- Body of a 100 W servo motor: it holds the stator, carries the front bearing and bolts to the machine. Distances run backward from the mounting face; (x, y) as seen from behind.
- Machine: 40 mm square flange, 30 h7 pilot 2.5 high, two M4 screws diagonally on a 46 mm circle, with heads on 8 mm washers behind the flange.
- Front bearing: 19 x 6, from 1.5 to 7.5, floating, with a wave washer in front and a 1 mm O-ring round it.
- Stator: 36.04 across, from 11.5 to 37.5; its end windings reach forward to 6.8.
- Rear shield: at 50, with a 37.16 spigot 3 long, an O-ring, M2 screws at (-17.2, 12) and (17.2, -12), and a 2 mm dowel at (12.2, -17.3).
- Power socket: base 27.8 x 20, centred at (-6.1, 21.3), 38.2 back; four M2 screws on 23.2 x 16; leads and an earth tag under it.
- Loads: 119 N on the bearing, 1.12 N m, 27 W of heat.
- Air gap inside the stator: 0.3.
- IP67 except at the shaft. 50,000 a year.

The 0.3 mm air gap decides the layout: bearing seat and stator bore belong in one piece, bored in one setting from the rear. Pilot and face are then turned on that bore. At 50,000 a year a die pays, and aluminium A380 carries the 27 W to the machine's plate.

- The stator bore is 36.00, so the 36.04 ring is shrunk in and stops on a shoulder at 11.5. A cone at 39 leads it in from the 37.2 mouth.
- The bearing sits in a 23 mm boss, and a hollow round it keeps the casting's walls thin. A groove in the seat takes the O-ring.
- The hollow's cored walls have 3° of draft.
- Two corners are relieved to 12 mm from the centre planes, which leaves 4.04 mm round each M4 axis for the washer. The wall there falls to 0.96 mm, against 2 mm on the flats.
- A window under the socket passes the leads and leaves a bare ledge for the earth tag.

CAD program (build123d, mm):

```python
"""Housing."""

import math
from build123d import *

FRAME = 40
CORNER_R = 1.8
FLANGE_T = 5.5
FLANGE_CORNER = 2.2
FLANGE_EDGE = 0.3  # broken in front, rounded behind
PILOT_D, PILOT_H = 30, 2.5
MOUNT_PCD, MOUNT_D = 46, 4.5
MOUNT_ANGLES = (45, 225)
RECESS_D, RECESS_Z = 17.5, -0.5  # empty seat of an optional oil seal
PASSAGE_D = 12
HOUSING_L = 50
RELIEF, RELIEF_R = 12.8, 4  # corner reliefs behind the mounting holes: distance from the centre planes, root radius
HEAD_RELIEF, HEAD_RELIEF_R, HEAD_RELIEF_END = 12, 4.8, 18  # wider behind the flange: room for ISO 4762 M4 heads on washers of 8
RELIEF_RAMP = 1  # blend from the one relief to the other
RELIEF_EDGE_R = 0.6
LEAD_IN = 0.3
WEB_Z = 0.5  # floor of the front bearing's seat
BOSS_D, BOSS_END = 23, 6.4  # front bearing's boss, 1.7 short of the copper over it; the end windings reach farther forward only outside the boss
FLOOR_Z = 2.8  # floor of the end windings' room
SEAT_RING_GROOVE_D, SEAT_RING_Z = 20.7, 3.2  # a greased O-ring seals the floating bearing in its seat and stops it creeping
SHOULDER_D = 35.4  # the stator stops on this shoulder, bored as deep as the bobbin ends reach
ROOM_D = 34.7  # cored room for the end windings, at the shoulder
CORE_DRAFT = 3
MOUTH_D = 37.2  # seal bore for the rear shield's spigot and O-ring
MOUTH_Z, MOUTH_CONE = 39, 1.2  # the cone leads the stator into its seat
MOUTH_LEAD_IN = 0.6
M2 = 2
M2_PITCH = 0.4
TAP_RUN_OUT = 1.2  # drilled depth beyond a blind thread
POWER_X, POWER_Y, POWER_Z = -6.1, 21.3, 38.2
POWER_BASE = (27.8, 20)
POWER_BASE_R = 2
POWER_SCREWS = (23.2, 16)
POWER_WINDOW = (15.4, 15)
POWER_THREAD = 5.4  # tapped M2; the inner two holes run through the wall, and the screws' patch seals them
PAD_FILLET = 0.7
LEDGE_X, LEDGE_Y = -8.8, 18.4  # ledge for the earth tag
EARTH_X = -11.2
EARTH_Z = 41.8
O_RING_GROOVE_W = 1.4
SHIELD_SCREWS = [(-17.2, 12), (17.2, -12)]  # tapped holes for the rear shield
SHIELD_THREAD = 5.4
DOWEL_AT, DOWEL_D, DOWEL_L = (12.2, -17.3), 2, 6
SEAT_PLAY = 0.01
FRONT_BEARING = (8, 19, 6)  # 698-2RS, floating
STACK_Z = 11.5
STATOR_D = 36
OUTER_FLANGE_H = 4.7
HALF = FRAME / 2
FRONT_SEAT_D = FRONT_BEARING[1] + SEAT_PLAY


def polar(r, angle):
    return (r * math.cos(math.radians(angle)), r * math.sin(math.radians(angle)))


def tan(angle):
    return math.tan(math.radians(angle))


def corners(size):
    return [(i * size[0] / 2, j * size[1] / 2) for i in (-1, 1) for j in (-1, 1)]


MOUNT_HOLES = [polar(MOUNT_PCD / 2, a) for a in MOUNT_ANGLES]
POWER_FACE = Plane(origin=(POWER_X, POWER_Y, POWER_Z), x_dir=(1, 0, 0), z_dir=(0, 1, 0))
EARTH_FACE = Plane(origin=(EARTH_X, LEDGE_Y, EARTH_Z), x_dir=(1, 0, 0), z_dir=(0, 1, 0))
UP = (Align.CENTER, Align.CENTER, Align.MIN)
DOWN = (Align.CENTER, Align.CENTER, Align.MAX)


def turned(points, rounds=()):
    """A solid of revolution about z through (radius, z) points; rounds are (point, radius) pairs."""
    with BuildPart() as solid:
        with BuildSketch(Plane.XZ) as profile:
            with BuildLine():
                Polyline(*points, close=True)
            make_face()
            for point, radius in rounds:
                fillet(profile.vertices().sort_by_distance((*point, 0))[0], radius)
        revolve(axis=Axis.Z)
    return solid.part


def tapped(thread, d=M2, pitch=M2_PITCH, run_out=TAP_RUN_OUT):
    """A blind tapped hole from z = 0 down, with its drill's point."""
    core, depth = (d - pitch) / 2, thread + run_out
    return turned([(0, 0), (d / 2, 0), (d / 2, -thread), (core, -thread), (core, -depth), (0, -depth - core * tan(20))])


def body_outline(relief=RELIEF, root_r=RELIEF_R):
    """The body's square, relieved at the two corners that hold the mounting screws."""
    half = [(HALF, -HALF), (HALF, relief), (relief, relief), (relief, HALF)]
    radii = [CORNER_R, RELIEF_EDGE_R, root_r, RELIEF_EDGE_R]
    with BuildSketch() as outline:
        Polygon(*half, *[(-x, -y) for x, y in half], align=None)
        for side in (1, -1):
            for (x, y), radius in zip(half, radii):
                fillet(outline.vertices().sort_by_distance((side * x, side * y, 0))[0], radius)
    return outline.sketch


def flange_outline():
    with BuildSketch() as outline:
        Rectangle(FRAME, FRAME)
        fillet([v for v in outline.vertices() if v.X * v.Y < 0], CORNER_R)
        chamfer([v for v in outline.vertices() if v.X * v.Y > 0], FLANGE_CORNER)
    return outline.sketch


def pad_blend():
    """The blend round the foot of the power socket's pad, as far as the body's top is flat."""
    with BuildPart() as blend:
        with BuildSketch(POWER_FACE):
            RectangleRounded(*POWER_BASE, POWER_BASE_R)
        extrude(amount=HALF - POWER_Y)
        with BuildSketch(POWER_FACE.offset(HALF - POWER_Y)):
            Rectangle(POWER_BASE[0] + 3, POWER_BASE[1] + 3)
        extrude(amount=-0.5)
        fillet(blend.faces().filter_by(Axis.Y).sort_by(Axis.Y)[1].inner_wires()[0].edges(), PAD_FILLET)
        split(bisect_by=Plane.YZ.offset(POWER_X - POWER_BASE[0] / 2 + POWER_BASE_R))
    return blend.part


def housing_skin():
    """Flange, body and socket pad, as the die's four slides form them."""
    with BuildPart() as skin:
        extrude(flange_outline(), amount=FLANGE_T)
        chamfer(skin.edges().group_by(Axis.Z)[0], FLANGE_EDGE)
        fillet(skin.edges().group_by(Axis.Z)[-1], FLANGE_EDGE)
        ramp = HEAD_RELIEF_END - RELIEF_RAMP
        extrude(Pos(Z=ramp) * body_outline(HEAD_RELIEF, HEAD_RELIEF_R), amount=FLANGE_T / 2 - ramp)
        loft([Pos(Z=ramp) * body_outline(HEAD_RELIEF, HEAD_RELIEF_R), Pos(Z=HEAD_RELIEF_END) * body_outline()], ruled=True)
        extrude(Pos(Z=HEAD_RELIEF_END) * body_outline(), amount=HOUSING_L - HEAD_RELIEF_END)
        with BuildSketch(POWER_FACE):
            RectangleRounded(*POWER_BASE, POWER_BASE_R)
        extrude(amount=HALF - CORNER_R - POWER_Y)
        add(pad_blend())
    return skin.part


def housing_window():
    """The leads' way under the power socket, with a ledge left for the earth tag."""
    with BuildPart() as window:
        with BuildSketch(POWER_FACE):
            RectangleRounded(*POWER_WINDOW, 1.5)
        extrude(amount=LEDGE_Y - POWER_Y, taper=CORE_DRAFT)
        left, right = LEDGE_X, POWER_X + POWER_WINDOW[0] / 2 - 0.3
        with BuildSketch(POWER_FACE.offset(LEDGE_Y - POWER_Y)):
            with Locations(((left + right) / 2 - POWER_X, 0)):
                RectangleRounded(right - left, POWER_WINDOW[1] - 0.6, 1.5)
        extrude(amount=-4, taper=CORE_DRAFT)
    return window.part


def room_r(z):
    return ROOM_D / 2 - (STACK_Z - z) * tan(CORE_DRAFT)


def winding_room():
    """Cored room for the front end windings, round the bearing's boss: (radius, z) points and their fillets."""
    boss = (BOSS_D / 2 + (BOSS_END - FLOOR_Z) * tan(CORE_DRAFT), FLOOR_Z)
    wall = (room_r(FLOOR_Z), FLOOR_Z)
    return [(BOSS_D / 2, BOSS_END), boss, wall], [(boss, 1.5), (wall, 1.5)]


def disc(outside, bore, thickness):
    with BuildPart() as ring:
        with BuildSketch():
            Circle(outside / 2)
            Circle(bore / 2, mode=Mode.SUBTRACT)
        extrude(amount=thickness)
    return ring.part


seat, pilot, recess, bore, mouth = FRONT_SEAT_D / 2, PILOT_D / 2, RECESS_D / 2, STATOR_D / 2, MOUTH_D / 2
(room, rounds), clear = winding_room(), STACK_Z - OUTER_FLANGE_H
with BuildPart() as housing:
    add(housing_skin())
    add(turned([(0, 0), (pilot, 0), (pilot, 0.5 - PILOT_H), (pilot - 0.5, -PILOT_H), (0, -PILOT_H)]))
    add(turned([(0, -PILOT_H), (recess + LEAD_IN, -PILOT_H), (recess, LEAD_IN - PILOT_H), (recess, RECESS_Z), (PASSAGE_D / 2, RECESS_Z),
                (PASSAGE_D / 2, WEB_Z), (seat, WEB_Z), (seat, BOSS_END - LEAD_IN), (seat + LEAD_IN, BOSS_END), *room,
                (room_r(clear), clear), (SHOULDER_D / 2, clear), (SHOULDER_D / 2, STACK_Z),
                (bore, STACK_Z), (bore, MOUTH_Z - MOUTH_CONE), (mouth, MOUTH_Z), (mouth, HOUSING_L - MOUTH_LEAD_IN), (mouth + LEAD_IN, HOUSING_L), (0, HOUSING_L)], rounds), mode=Mode.SUBTRACT)
    add(Pos(Z=SEAT_RING_Z - O_RING_GROOVE_W / 2) * disc(SEAT_RING_GROOVE_D, PASSAGE_D, O_RING_GROOVE_W), mode=Mode.SUBTRACT)
    add(housing_window(), mode=Mode.SUBTRACT)
    with Locations(*MOUNT_HOLES):
        Cylinder(MOUNT_D / 2, FLANGE_T, align=UP, mode=Mode.SUBTRACT)
    with Locations(*[(*p, HOUSING_L) for p in SHIELD_SCREWS]):
        add(tapped(SHIELD_THREAD), mode=Mode.SUBTRACT)
    with Locations((*DOWEL_AT, HOUSING_L)):
        add(turned([(0, 0), (DOWEL_D / 2, 0), (DOWEL_D / 2, -DOWEL_L / 2), (0.9, -DOWEL_L / 2), (0.9, -DOWEL_L / 2 - 0.8), (0, -DOWEL_L / 2 - 1.1)]), mode=Mode.SUBTRACT)
    with Locations(*[POWER_FACE.location * Pos(*p) for p in corners(POWER_SCREWS)]):
        add(tapped(POWER_THREAD), mode=Mode.SUBTRACT)
    with Locations(EARTH_FACE):
        Cylinder(M2 / 2, 5, align=DOWN, mode=Mode.SUBTRACT)

result = housing.part
```
